- Closes a small port into the evacuated stator room of a robot drive. Opened a few turns, it must let in helium for a leak test, or air before a cover comes off, without coming out.
- Depths count from the outer face of the connector plate that it sits in.
- Plate: 304 stainless steel, 8 mm thick, M5 thread right through, with a counterbore 8 mm across and 0.75 deep for an O-ring of 5.5 x 1 mm.
- A connector, 22 mm across, stands on the plate with its axis 17.5 mm from the plug's.
- Under the plate, a circuit board begins at a depth of 11 mm.
- The fitter carries a 4 mm hexagon key.
- One bar outside, under 0.1 mbar inside; baked at 80 °C.
- 300 a year.

A plain screw would let gas in only along its thread, so this one has its own passage. A 1.5 mm bore runs up from the tip and meets a 1 mm cross hole in the relief groove under the head. Closed, the cross hole lies inside the O-ring. Three turns lift it by 3 x 0.8 = 2.4 mm, to 1.4 mm above the plate, and the way is open. More than 3 mm of thread still holds.

The head is 9.5 mm across, so it covers the 8 mm counterbore and stops metal to metal on its edge. That sets the O-ring's squeeze at 25%. It also clears the connector by 1.75 mm.

The key must not be turned hard. Beside the bore and the cross hole, the 3.7 mm neck keeps only 6.7 mm² of metal. It yields at 6.7 x 205 MPa = 1.4 kN, which about 1 N m on the key gives; an M5 cap screw, with the same key, takes several times that. Tighten the plug to 0.5 N m: half that pull still brings the head down onto the plate.

The 4 mm hexagon socket and its pilot go 5 mm into the 9 mm head, which leaves 4 mm of solid metal above the bore. The thread ends 7 mm down, clear of the board.

It is turned from 304 bar, drilled, broached and passivated. The plate is 304 too, and the two would gall if dry, so the thread gets a smear of PFPE vacuum grease, clear of the cross hole.

The part in OpenSCAD (millimetres):

```openscad
// Evacuation plug. Three turns out, its bore and cross hole open the stator room: to helium for a leak test, and to air before a cover comes off.

$fn = 96;
eps = 0.01;

EDGE = 0.5;
// a hexagon socket, and its broach's pilot
SOCKET_KEY = 4;
SOCKET_H = 4;
SOCKET_PILOT_D = 4.1;
SOCKET_PILOT_H = 5;
PLUG_D = 9.5;
PLUG_H = 9;
PLUG_THREAD = 5;
PLUG_THREAD_L = 7;
PLUG_RELIEF = [2, 0.65];  // width, depth
// the way past its thread
PLUG_BORE = 1.5;
PLUG_CROSS_HOLE = 1;

groove = -PLUG_RELIEF[0];
root = PLUG_THREAD - 2 * PLUG_RELIEF[1];

// A hole that goes down from z = 0.
module drilled(d, depth) {
    translate([0, 0, -depth])
        cylinder(d = d, h = depth + eps);
}

// A hexagon socket that goes down from z = 0.
module key_socket() {
    drilled(SOCKET_PILOT_D, SOCKET_PILOT_H);
    translate([0, 0, -SOCKET_H])
        cylinder(d = SOCKET_KEY / cos(30), h = SOCKET_H + eps, $fn = 6);
}

module turned_body() {
    rotate_extrude()
        polygon([
            [0, -PLUG_THREAD_L],
            [PLUG_THREAD / 2 - EDGE, -PLUG_THREAD_L],
            [PLUG_THREAD / 2, -PLUG_THREAD_L + EDGE],
            [PLUG_THREAD / 2, groove],
            [root / 2, groove],
            [root / 2, 0],
            [PLUG_D / 2, 0],
            [PLUG_D / 2, PLUG_H - EDGE],
            [PLUG_D / 2 - EDGE, PLUG_H],
            [0, PLUG_H]
        ]);
}

difference() {
    turned_body();
    translate([0, 0, PLUG_H])
        key_socket();
    translate([0, 0, -PLUG_THREAD_L])
        rotate([180, 0, 0])
            drilled(PLUG_BORE, PLUG_THREAD_L);
    translate([PLUG_THREAD / 2, 0, groove / 2])
        rotate([0, 90, 0])
            drilled(PLUG_CROSS_HOLE, PLUG_THREAD);
}
```
